- Purpose: give a profile rail a true seat on a steel tube that isn't straight enough by itself.
- Tube: 160 wide, 6 mm wall, corner radius 9. Its top is z = 0, its middle y = 0.
- Rail: 20 wide, 1,800 long, centred at y = 67, with its base at z = 3.5. M5 screws, 20 long with 9 in the rail, start 30 from the end and follow every 60.
- The rail must be located sideways along its whole length.
- Guide blocks 44 wide run along it, their underside 4.5 above the rail's base.
- Each block presses with up to 3 kN or lifts with 2.2 kN.
- Two per robot, 600 a year. Painted, except where the rail lies.

Milling the tube itself would thin a 6 mm wall unevenly. A pad welded on top gives metal to cut, and both pads on a tube can be milled in one set-up, so the rails end up level and parallel.

It is sawn from 25 x 8 mm S235 flat bar, 1,800 long, welded on and then machined. The top comes down to 6 mm and the seat to 3.5 mm.

A shoulder 4 mm wide stays on the inner side, from y = 53 to 57. The rail is pushed against it before its screws are tightened, so no gauge is needed. The shoulder stands 2.5 mm above the seat and the guide blocks pass 2 mm over it.

Thirty M5 threads run through the pad and on into the tube's wall. Together they give 9.5 mm of thread, nearly two diameters; the pad alone would offer 3.5.

CAD program (CadQuery, mm):

```python
"""Rail pad. Both pads are milled in one set-up on the welded beam; the rail is pushed against the shoulder."""

import cadquery as cq

SEAT_Y = 67
SEAT_Z = 3.5
PAD_Y = (53, 78)
PAD_H = 6
RAIL_PITCH = 60
GUIDE = {20: (20, 17.5, 8.5, 44, 77.5, 30, 32, 36), 15: (15, 15, 5.3, 34, 61.4, 28, 26, 26)}
TRAVERSE_RAIL = (1800, 30, 30)


def rail_holes(rail):
    return [rail[1] + RAIL_PITCH * k for k in range(rail[2])]


length = TRAVERSE_RAIL[0]
shoulder_y = SEAT_Y - GUIDE[20][0] / 2

result = (
    cq.Workplane("YZ")
    .polyline(
        [
            (PAD_Y[0], 0),
            (PAD_Y[1], 0),
            (PAD_Y[1], SEAT_Z),
            (shoulder_y, SEAT_Z),
            (shoulder_y, PAD_H),
            (PAD_Y[0], PAD_H),
        ]
    )
    .close()
    .extrude(length / 2, both=True)
    .copyWorkplane(cq.Workplane("XY"))
    .pushPoints([(x - length / 2, SEAT_Y) for x in rail_holes(TRAVERSE_RAIL)])
    .circle(5 / 2)
    .cutBlind(SEAT_Z)
)
```
